- Carries one motor of a racing quadcopter; the same part must serve all four corners.
- Datum: craft centre, x outward along the arm, y across it.
- Motor axis at (105, 0): M3 screws at 45° to the arm, on circles from 16 to 19 mm. A 4.7 mm screw head turns 0.9 mm below the motor's seat. The rotor is 27.6 mm across.
- Frame bolts, M3: (29.5, 0) and (21.4, −2.4). Plates clamp both faces, 4 mm apart.
- The craft's centre line passes through the datum at 38.5° to x, toward +y. The opposite arm butts there, from 10.5 to 25 mm along it.
- A key joins the two arms 16.5 mm along that line, square to it: 6 mm round ends centred 5.5 mm to each side, on a 3 mm neck.
- A strap needs the first 10.5 mm along that line free.
- Load: 8.5 N upward at the motor; frequent crashes.
- No carbon-fibre sheet available.
- 8,000 a year.

Thrust bends the arm like a cantilever, and the outer bolt hole is the place to check. I rout the arm from 4 mm phenolic laminate, which fills the space between the plates.

The beam is 9.4 mm wide and broadens toward the root, so 9.8 mm remains beside that hole. The stress is 8.5 × 75.5 / (9.8 × 4²/6) = 25 MPa, about a quarter of the sheet's strength. A hard crash can still break it.

The root is cut to the centre line and has half of the key's pocket, with 0.04 mm play. The key, not the 3.2 mm bolt holes, then fixes the distance between motors.

At the motor, four slots take both screw circles, and a 7 mm hole clears the turning screw head. Two prongs at the tip reach 16.1 mm from the motor's axis, 2.3 mm beyond the rotor, to meet an obstacle before it does.

All features go straight through, so the arm can be turned over for the other diagonal.

CAD program (FreeCAD, mm):

```python
"""Arm. Turned over, it serves the other diagonal. The root butts on its neighbour's and holds one end of their key"""

import math
import FreeCAD as App
import Part
from FreeCAD import Vector

REACH = 105  # centre to motor axis
ARM_ANGLE = 51.5  # from the lateral axis
BOLT_R = 29.5  # centre to the outer arm bolt
STACK = 30.5  # square of the standard 30.5 x 30.5 M3 board pattern
M3_CLEAR = 3.2
ARM_T = 4
ARM_W = 9.4
STRAP_W = 21  # passage for a 20 mm battery strap between the arm roots
BUTT_Y = 25  # left and right roots butt on the centre line as far as this
KEY_Y = 16.5
KEY_X = 5.5
KEY_D = 6
KEY_NECK = 3
KEY_BLEND = 1.4
KEY_PLAY = 0.04
MOTOR_PCD = 16  # standard 16 mm M3 motor pattern
MOTOR_PCD_WIDE = 19  # the slots also take the 16 x 19 pattern
SHAFT_RELIEF_D = 7


def in_arm(x, y):
    """The arm's x and y of a place given in the craft's: x square to its centre line, y along it."""
    a = math.radians(ARM_ANGLE)
    return x * math.cos(a) + y * math.sin(a), y * math.cos(a) - x * math.sin(a)


PAD_EDGE = [(-15.5, ARM_W / 2, 16), (-7.5, 11.3, 1), (-0.7, 8.4, 11), (6.2, 11.7, 1), (16, 5, 1.3), (13, 1.9, 2.6)]


def outline(corners):
    """A face bounded by straight edges between rounded corners."""
    points, arcs = [Vector(x, y, 0) for x, y, _ in corners], []
    for k, (corner, (*_, radius)) in enumerate(zip(points, corners)):
        back = (points[k - 1] - corner).normalize()
        ahead = (points[(k + 1) % len(points)] - corner).normalize()
        half = back.getAngle(ahead) / 2
        leg, crown = radius / math.tan(half), radius / math.sin(half) - radius
        arcs.append((corner + back * leg, corner + (back + ahead).normalize() * crown, corner + ahead * leg))
    edges = []
    for k, arc in enumerate(arcs):
        edges.append(Part.LineSegment(arcs[k - 1][2], arc[0]).toShape())
        edges.append(Part.Arc(*arc).toShape())
    return Part.Face(Part.Wire(edges))


def both_ends(half):
    return half + [(x, -y, r) for x, y, r in reversed(half)]


def key_outline(play=0):
    """Two round ends on a neck, along x."""
    neck, head, blend = (KEY_NECK + play) / 2, (KEY_D + play) / 2, KEY_BLEND - play / 2
    head_centre = Vector(KEY_X, 0, 0)
    y = neck + blend
    blend_centre = Vector(KEY_X - math.sqrt((head + blend) ** 2 - y ** 2), y, 0)
    to_head = (head_centre - blend_centre).normalize()
    start = Vector(blend_centre.x, neck, 0)
    middle = blend_centre + (to_head + Vector(0, -1, 0)).normalize() * blend
    end = blend_centre + to_head * blend
    tip = Vector(KEY_X + head, 0, 0)
    low_start, low_middle, low_end = [Vector(p.x, -p.y, 0) for p in (start, middle, end)]
    edges = []
    for side in (1, -1):
        edges += [
            Part.Arc(start * side, middle * side, end * side).toShape(),
            Part.Arc(end * side, tip * side, low_end * side).toShape(),
            Part.Arc(low_end * side, low_middle * side, low_start * side).toShape(),
            Part.LineSegment(low_start * side, start * -side).toShape(),
        ]
    return Part.Face(Part.Wire(edges))


def slot_outline(x1, x2, width):
    """A slot along x between two end centres."""
    r = width / 2
    return Part.Face(Part.Wire([
        Part.LineSegment(Vector(x1, -r, 0), Vector(x2, -r, 0)).toShape(),
        Part.Arc(Vector(x2, -r, 0), Vector(x2 + r, 0, 0), Vector(x2, r, 0)).toShape(),
        Part.LineSegment(Vector(x2, r, 0), Vector(x1, r, 0)).toShape(),
        Part.Arc(Vector(x1, r, 0), Vector(x1 - r, 0, 0), Vector(x1, -r, 0)).toShape(),
    ]))


pad = both_ends([(REACH + x, y, r) for x, y, r in PAD_EDGE])
root = [(36, -ARM_W / 2, 20), (*in_arm(16.8, STRAP_W / 2), 1), (*in_arm(0, STRAP_W / 2), 0.5), (*in_arm(0, BUTT_Y), 0.5), (*in_arm(8, BUTT_Y), 6), (38, ARM_W / 2, 16)]
up = Vector(0, 0, ARM_T)
arm = outline(pad + root).extrude(up)

key = key_outline(KEY_PLAY).extrude(up)
key.translate(Vector(0, KEY_Y, 0))
key.rotate(Vector(0, 0, 0), Vector(0, 0, 1), -ARM_ANGLE)
cuts = [key]
for x, y in ((BOLT_R, 0), in_arm(STACK / 2, STACK / 2)):
    cuts.append(Part.makeCylinder(M3_CLEAR / 2, ARM_T, Vector(x, y, 0)))
cuts.append(Part.makeCylinder(SHAFT_RELIEF_D / 2, ARM_T, Vector(REACH, 0, 0)))
for angle in (45, 135, 225, 315):
    slot = slot_outline(MOTOR_PCD / 2, MOTOR_PCD_WIDE / 2, M3_CLEAR).extrude(up)
    slot.rotate(Vector(0, 0, 0), Vector(0, 0, 1), angle)
    slot.translate(Vector(REACH, 0, 0))
    cuts.append(slot)

result = arm.cut(cuts)
Part.show(result)
```
